- Holds a status lamp above a robot's elbow, where operators outside the fence can see it.
- Datum: the forearm's deck, s along it from the wrist, heights above it.
- Deck: M4 threads on the centreline at s = 502 and 514. The deck ends at s = 550.
- Lamp: 50 mm across, 60 g, upright at s = 564, seated 53 up. Its M22 stem is 17 long and takes a nut 28 across flats and 8 high.
- Four leads run along the deck on both sides of the centreline. The nearest edges are 9.5 from it, and the tops are 9 up. They must pass freely.
- The forearm starts and stops hard in every cycle, 15 cycles a minute.
- Oil mist; 300 a year.

The lamp sits beyond the end of the deck, with leads running past below, so the bracket steps up and over in a Z. It is 4 mm S235, cut by laser and bent twice, then painted.

The foot and the lower part of the leg are only 16 mm wide. That leaves 1.5 mm to the nearest lead on each side. From 17 mm up, well above the leads, the sheet widens to 34 mm and stiffens the leg against the jolts.

The shelf's top is at 53 mm and has a 22.5 mm hole for the stem. The leg stands at s = 537, which leaves room to turn the nut under the shelf. The shelf's free corners are rounded 8 mm.

Two M4 screws in line, 12 mm apart, hold the narrow foot.

CAD program (CadQuery, mm):

```python
"""Lamp bracket. Drawn on the deck: x is s. Its leg is narrow, so that the harness passes on both sides."""

import cadquery as cq

CLEAR = {3: 3.4, 4: 4.5, 5: 5.5, 6: 6.6, 8: 9, 10: 11}
WEB_T = 10
BEAM_WEB_H = 12
DECK = BEAM_WEB_H + WEB_T / 2
LAMP_S = 564
LAMP_H = 70
LAMP_THREAD = 22
STAND_T, STAND_R, STAND_S, STAND_TOE, STAND_TIP, STAND_W, STAND_LEG, STAND_NECK, STAND_SCREWS = 4, 4, 537, 496, 587, 34, 16, 34, (502, 514)
STAND_CORNER = 8

top = LAMP_H - DECK
back = STAND_S - STAND_T
outer = STAND_R + STAND_T

# The section of bent sheet: foot, leg and lamp plate
bracket = (
    cq.Workplane("XZ")
    .moveTo(STAND_TOE, 0)
    .lineTo(STAND_S - outer, 0)
    .tangentArcPoint((outer, outer))
    .lineTo(STAND_S, top - outer)
    .tangentArcPoint((STAND_R, STAND_R))
    .lineTo(STAND_TIP, top - STAND_T)
    .lineTo(STAND_TIP, top)
    .lineTo(back + outer, top)
    .tangentArcPoint((-outer, -outer))
    .lineTo(back, outer)
    .tangentArcPoint((-STAND_R, -STAND_R))
    .lineTo(STAND_TOE, STAND_T)
    .close()
    .extrude(STAND_W / 2, both=True)
    .edges("|Z")
    .edges(">X")
    .fillet(STAND_CORNER)
)

# The narrow leg
sides = (
    cq.Workplane("XY")
    .pushPoints([(STAND_S, hand * (STAND_W + STAND_LEG) / 2) for hand in (-1, 1)])
    .box(2 * (STAND_S - STAND_TOE), STAND_W, STAND_NECK - DECK, centered=(True, True, False))
)

screws = (
    cq.Workplane("XY")
    .pushPoints([(s, 0) for s in STAND_SCREWS])
    .circle(CLEAR[4] / 2)
    .extrude(STAND_T)
)
lamp = (
    cq.Workplane("XY", origin=(LAMP_S, 0, top))
    .circle((LAMP_THREAD + 0.5) / 2)
    .extrude(-STAND_T)
)

result = bracket.cut(sides).cut(screws).cut(lamp)
```
